- A technician pulls a 1.4 kg module out of its rack by this, with up to 100 N.
- Datum: midpoint between its two fixing points, on the faceplate's front.
- Fixing: two M3 screws from behind, 82 mm apart on a level line, each reaching 4.3 mm past the faceplate's front.
- Room: the cabinet door is 23 mm in front of the faceplate. The module's top edge is 5.5 mm above the datum.
- A knob, 9.5 mm across, sits 57 mm right of the datum and 15 mm below it; fingers must be able to turn it.
- Indoors, bare hands, bright finish wanted.
- 20,000 a year, at low tooling cost.

Low tooling cost points to bent rod, which needs a bender and a drilling jig but no mould. The rod is 6.35 mm mild steel, plated after drilling and tapping.

Taken as a simple beam with 100 N in the middle, it sees 100 x 82 / 4 / 25.1 = 82 MPa, against a yield above 200 MPa. The diameter also leaves 1.7 mm of steel around the M3 threads.

The bar's front is 20.2 mm from the faceplate, which leaves 2.8 mm to the door. Behind the bar there is 13.8 mm: room for bare fingertips, though not for thick gloves. The bends have a 6.5 mm radius at the rod's centre, so each leg stays straight for 10.5 mm. That holds the 6.5 mm of thread and gives the clamp a straight length to grip. The rod's top stays 2.3 mm below the module's top edge.

The model, in OpenSCAD:

```openscad
/* Handle. */

$fn = 96;

M3 = 3;
ROD_D = 6.35;
HANDLE_SPAN = 82;
HANDLE_OUT = 17;
HANDLE_R = 6.5;
HANDLE_TAP = 6.5;

half = HANDLE_SPAN / 2;
eps = 0.01;

// Straight leg and bend at the -x end
module leg() {
    translate([-half, 0, 0])
        rotate([90, 0, 0])
            cylinder(d = ROD_D, h = HANDLE_OUT - HANDLE_R + eps);

    translate([HANDLE_R - half, HANDLE_R - HANDLE_OUT, 0])
        rotate([0, 0, 180])
            rotate_extrude(angle = 90)
                translate([HANDLE_R, 0])
                    circle(d = ROD_D);
}

module grip() {
    translate([0, -HANDLE_OUT, 0])
        rotate([0, 90, 0])
            cylinder(d = ROD_D, h = 2 * (half - HANDLE_R + eps), center = true);
}

module handle() {
    difference() {
        union() {
            leg();
            mirror([1, 0, 0]) leg();
            grip();
        }

        // Tapped holes in the ends of the legs
        for (x = [-half, half])
            translate([x, eps, 0])
                rotate([90, 0, 0])
                    cylinder(d = M3, h = HANDLE_TAP + eps);
    }
}

handle();
```
